A servo on a cargo release pulls a locking pin through a link, and this part joins the servo's shaft to that link. The shaft has a 25-tooth spline, 5.9 mm across and 3 mm long, rising from a bearing boss, then a plain end 5.1 mm across, with its tip 3.7 mm above the boss and an M3 thread inside. The link's eye is 1 mm thick, its middle lies 2.15 mm above the boss, and it turns 15.5 mm from the shaft's axis on a shoulder screw 2.98 mm across with a 5.5 mm long shoulder. Normal torque is 0.48 N m and a stalled servo gives 1.62 N m, over a swing of 78°, outdoors from −20 to 60 °C. Yearly need: 600.

The spline is the weak place, so I check it first. At stall, 1.62 N m at a 2.83 mm radius is 573 N on 25 teeth, each 0.25 mm high and engaged over 2.8 mm: about 33 MPa, which acetal bears. I mill the crank from acetal and broach the spline; 600 a year don't pay for a mould.

A hub 9.5 mm across and 2.7 mm high lifts the arm clear, so the link runs between the arm and the servo. The arm is 4 mm thick and 12 mm wide. The shoulder screw is pressed into a 2.9 mm hole, which leaves 1.5 mm of its shoulder for the 1 mm link, so the link floats sideways.

The socket is 3.5 mm deep and seats on the shaft's tip, leaving 0.2 mm over the boss. An M3 screw holds it, its head sunk in a 6 mm recess. The arm also has three spare 1.5 mm holes.

The part in build123d (millimetres):

```python
"""Crank. Heights count from the hub's end face, 0.2 mm above the servo's boss."""

from math import cos, radians, sin
from build123d import *

SPLINE_TEETH = 25
SPLINE_D = 5.9
SPLINE_ROOT = 5.4
SPLINE_L = 3
HUB_D = 9.5
HUB_L = 2.7
HUB_BLEND = 0.5
ARM_L, ARM_W, ARM_T, ARM_TIP_R, ARM_EDGE = 25.5, 12, 4, 4.5, 1
CRANK_R, SPARE_HOLES, SPARE_D = 15.5, (9, 12, 19.5), 1.5
SOCKET_DEPTH, CENTRE_HOLE = 3.5, 3.2
RECESS_D, RECESS_DEPTH = 6, 1.6
PIVOT_SEAT = 2.9


def spline_points(less=0.0):
    """The corners of the servo spline, smaller in diameter by less."""
    steps = 2 * SPLINE_TEETH
    rings = [(((SPLINE_ROOT if k % 2 else SPLINE_D) - less) / 2, radians(360 * k / steps)) for k in range(steps)]
    return [(r * cos(a), r * sin(a)) for r, a in rings]


def span(x0, x1, y0, y1, radius=0.0):
    """A rectangle between two pairs of limits."""
    with BuildSketch() as sketch:
        with Locations(((x0 + x1) / 2, (y0 + y1) / 2)):
            Rectangle(abs(x1 - x0), abs(y1 - y0))
        if radius:
            fillet(sketch.vertices(), radius)
    return sketch.sketch


with BuildPart() as crank:
    with BuildSketch(Plane.XY.offset(HUB_L)) as arm:
        add(span(0, ARM_L, -ARM_W / 2, ARM_W / 2))
        fillet(arm.vertices().group_by(Axis.X)[-1], ARM_TIP_R)
        Circle(ARM_W / 2)
    extrude(amount=ARM_T)
    fillet(crank.edges().group_by(Axis.Z)[-1], ARM_EDGE)
    with BuildSketch():
        Circle(HUB_D / 2)
    extrude(amount=HUB_L)
    fillet(crank.edges().filter_by(lambda e: e.is_closed).sort_by(Axis.Z)[-1], HUB_BLEND)
    with BuildSketch():
        Polygon(*spline_points(), align=None)
    extrude(amount=SPLINE_L, mode=Mode.SUBTRACT)
    Cylinder((SPLINE_ROOT - 0.1) / 2, 2 * SOCKET_DEPTH, mode=Mode.SUBTRACT)
    with Locations((0, 0, HUB_L + ARM_T)):
        CounterBoreHole(CENTRE_HOLE / 2, RECESS_D / 2, RECESS_DEPTH)
    with Locations((CRANK_R, 0)):
        Hole(PIVOT_SEAT / 2)
    with Locations(*[(r, 0) for r in SPARE_HOLES]):
        Hole(SPARE_D / 2)

result = crank.part
```
